- Short strut inside a prosthetic thumb. It passes the push of the drive's rod to the thumb tip, which bends by about 50 degrees.
- Lower end: a 2.5 mm hardened pin across a slot 2.6 mm wide in the rod. The slot's floor is 2.8 mm below the pin's axis. The rod slides in a fixed guide with a 7 mm bore. With the drive home, the guide's top is 2.15 mm above the pin's axis, and the strut leans 16 degrees along the slot.
- Upper end: a pin of 2.98 mm in a slot 2.7 mm wide in the tip. The slot's walls come within 3.4 mm of the pin's axis.
- The pins are 9.6 mm apart.
- Load: 35 N on the pad, 24 mm from the tip's hinge; the strut acts 8.9 mm from that hinge with the tip straight, and 7.0 mm when it is fully bent.
- It turns on both pins with no bearing of its own. Grease at assembly only.
- 600 a year.

The load is small: 35 x 24 / 7.0 = 120 N along the strut at most. What counts is that it runs directly on steel pins, so I make it of phosphor bronze and need no bushes.

Both slots are narrow, which makes it a flat piece. At 2.5 mm thick it has 0.05 mm of play each side in the rod and 0.1 mm in the tip. The outline is two round eyes joined by their tangents, cut by laser from sheet. A laser edge is too rough for a bearing, so both holes are reamed afterwards, with 0.04 mm of clearance on their pins.

The eyes are as large as their slots allow with some air: radius 2.4 mm below, 0.4 mm clear of the floor, and 2.7 mm above, 0.7 mm clear. The pressure on the lower pin is 120 / (2.5 x 2.5) = 19 MPa. The tightest place is the rim of the rod's guide: with the drive home, the strut's sharp edge would pass it by only 0.07 mm. So the outline may come out up to 0.1 mm small all round, but never large. Tumbling rounds the edges, here by at least 0.2 mm, which brings that gap to 0.12 mm.

The part in CadQuery (millimetres):

```python
"""Push link."""

import math
import cadquery as cq

TIGHT = 0.02  # no press fit here: the upper hole is this much over THUMB_PIN_D, and its pin this much under
PLAY = 0.04  # clearance of running fits
PIN_D = 2.5
LINK_EYE = 2.4
THUMB_CRANK = (5.4, 67.8)
THUMB_ROD_PIN = (3, 58.5)
THUMB_PIN_D = 3
PUSH_LENGTH = math.dist(THUMB_ROD_PIN, THUMB_CRANK)

PUSH_T = 2.5
THUMB_EYE = 2.7

# Round eyes, joined by their tangents
tangent = math.acos((LINK_EYE - THUMB_EYE) / PUSH_LENGTH)
u, v = math.sin(tangent), math.cos(tangent)

link = (
    cq.Workplane("XY")
    .moveTo(-LINK_EYE * u, LINK_EYE * v)
    .threePointArc((0, -LINK_EYE), (LINK_EYE * u, LINK_EYE * v))
    .lineTo(THUMB_EYE * u, PUSH_LENGTH + THUMB_EYE * v)
    .threePointArc((0, PUSH_LENGTH + THUMB_EYE), (-THUMB_EYE * u, PUSH_LENGTH + THUMB_EYE * v))
    .close()
    .moveTo(0, 0)
    .circle((PIN_D + PLAY) / 2)
    .moveTo(0, PUSH_LENGTH)
    .circle((THUMB_PIN_D + TIGHT) / 2)
    .extrude(PUSH_T)
)

result = link
```
